Design the top and front of a hood that keeps brash off a harvester head's valves. Branches should slide off it, and a fitter must be able to lift it away.

Datum: the beam's top face for heights, the rear mounting face for distances ahead.

- Rear: two M10 threads, 70 mm to either side of the middle, 293 mm high, entered from behind. Their plate reaches 306 mm high.
- Front: two M8 threads, 28 mm to either side, 302 mm ahead, entered from above. Their seat is 10 mm high.
- Valve screws reach 287 mm high, up to 84 mm ahead. An accumulator reaches 249 mm high at 146 mm ahead and ends at 187.
- Separate 3 mm plates close the two sides. With them, the hood must pass between hanger plates 212 mm apart.

Quantity: 150 a year.

It carries nothing but knocks, so 3 mm S235, laser-cut and folded in one strip 184 mm wide, will do. With the side plates the hood is 190 mm wide and keeps 11 mm from each hanger plate.

The top lies 314 mm above the beam, which leaves 24 mm over the valve screws and 5 mm over the plate with the rear threads. It runs level until it has passed the accumulator. Then it falls at 52° for 140 mm, so branches find no square corner, and drops straight to the beam.

Behind, a flange of 27 mm is turned down with two 11 mm holes for the M10 bolts. In front, the foot is turned outward, so its two M8 screws are reached from above with the hood in place. All four bends share an inner radius of 3 mm, so the brake needs one tool. The strip is too long for the drum, so its cut edges are broken 0.3 mm by hand before painting.

The model, in FreeCAD:

```python
"""Valve cover, drawn upside down: z = 0 is the outside of its top, 314 mm above the beam, and z points down.

y points ahead, with the rear mounting face at y = -220. Heights among the sizes below count from 165 mm under the beam's top.
"""

import math
import FreeCAD as App
import Part
from FreeCAD import Vector

EDGE_BREAK = 0.3  # on the open cut edges of pieces that are too long for the tumbler; brushed by hand before the paint
GRIP_Y = -144
HUB_FRONT = 63
GRIP_HUB_L = 107
PLATE_T = 15
BEAM = 120
BEAM_Z = 105
BEAM_TOP = BEAM_Z + BEAM / 2
GRIP_FRONT = GRIP_Y + HUB_FRONT + 1  # the frame plates' inner faces
GRIP_REAR = GRIP_FRONT - GRIP_HUB_L - 2
FLOOR_Y, FLOOR_T = GRIP_REAR - PLATE_T, 12
COVER_FOOT_SCREWS, FOOT_BAR_T = [(-28, 82), (28, 82)], 10
TRAY_T = 4
TRAY_Y = FLOOR_Y - FLOOR_T - TRAY_T
TRAY_BOLTS = [(-70, 190), (70, 190), (-70, 458), (70, 458)]
COVER_T, COVER_HALF, COVER_TOP, COVER_FRONT, COVER_SLOPE, COVER_SLANT = 3, 92, 479, 62, 52, 140
COVER_BEND, COVER_BACK = 2 * COVER_T, TRAY_Y - COVER_T  # outer radius; outer face of the rear flange
COVER_KNEE = COVER_FRONT - COVER_BEND - COVER_SLANT * math.cos(math.radians(COVER_SLOPE))
COVER_FOOT_Z = COVER_TOP - BEAM_TOP - FOOT_BAR_T  # the face of the foot that rests on its bar
COVER_W = 2 * COVER_HALF
FOOT_END = COVER_FRONT + COVER_T + 30
REAR_END = COVER_BEND + 27

# Bends from the rear flange to the foot: centre y and z, start and end angle, radii of the outer and inner skin
BENDS = [
    (COVER_BACK + COVER_BEND, COVER_BEND, 180, 270, COVER_BEND, COVER_T),
    (COVER_KNEE, COVER_BEND, -90, COVER_SLOPE - 90, COVER_BEND, COVER_T),
    (COVER_FRONT - COVER_BEND, COVER_BEND + COVER_SLANT * math.sin(math.radians(COVER_SLOPE)),
     COVER_SLOPE - 90, 0, COVER_BEND, COVER_T),
    (COVER_FRONT + COVER_T, COVER_FOOT_Z - COVER_BEND, 180, 90, COVER_T, COVER_BEND),
]


def at(y, z):
    """A point on the cover's -x side."""
    return Vector(-COVER_HALF, y, z)


def line(a, b):
    return Part.LineSegment(a, b).toShape()


def skin(start, end, side):
    """The edges of one skin in the side view; side is 0 for the outer skin and 1 for the inner one."""
    edges, point = [], start
    for y, z, first, last, *radii in BENDS:
        r = radii[side]
        a, middle, b = [at(y + r * math.cos(math.radians(angle)), z + r * math.sin(math.radians(angle)))
                        for angle in (first, (first + last) / 2, last)]
        edges += [line(point, a), Part.Arc(a, middle, b).toShape()]
        point = b
    return edges + [line(point, end)]


def break_edges(piece, t):
    """Chamfers the cut edges of the plate, on both of its skins. Edges as long as the plate is thick stay sharp."""
    edges = []
    for edge in piece.Edges:
        centre = edge.CenterOfMass
        on_side = abs(abs(centre.x) - COVER_HALF) < 1e-3
        on_end = abs(centre.y - FOOT_END) < 1e-3 or centre.y < TRAY_Y + 1e-3 and abs(centre.z - REAR_END) < 1e-3
        rim = isinstance(edge.Curve, Part.Circle)
        if (on_side or on_end or rim) and abs(edge.Length - t) > 1e-4:
            edges.append(edge)
    return piece.makeChamfer(EDGE_BREAK, edges)


rear_outer, rear_inner = at(COVER_BACK, REAR_END), at(TRAY_Y, REAR_END)
foot_outer, foot_inner = at(FOOT_END, COVER_FOOT_Z - COVER_T), at(FOOT_END, COVER_FOOT_Z)
profile = skin(rear_outer, foot_outer, 0) + [line(foot_outer, foot_inner)]
profile += skin(rear_inner, foot_inner, 1)[::-1] + [line(rear_inner, rear_outer)]
piece = Part.Face(Part.Wire(profile)).extrude(Vector(COVER_W, 0, 0))

holes = [Part.makeCylinder(9 / 2, COVER_T + 2, Vector(x, y, COVER_FOOT_Z - COVER_T - 1)) for x, y in COVER_FOOT_SCREWS]
holes += [Part.makeCylinder(11 / 2, COVER_T + 2, Vector(x, COVER_BACK - 1, COVER_TOP - z), Vector(0, 1, 0))
          for x, z in TRAY_BOLTS[2:]]
for hole in holes:
    piece = piece.cut(hole)

result = break_edges(piece, COVER_T)
Part.show(result)
```
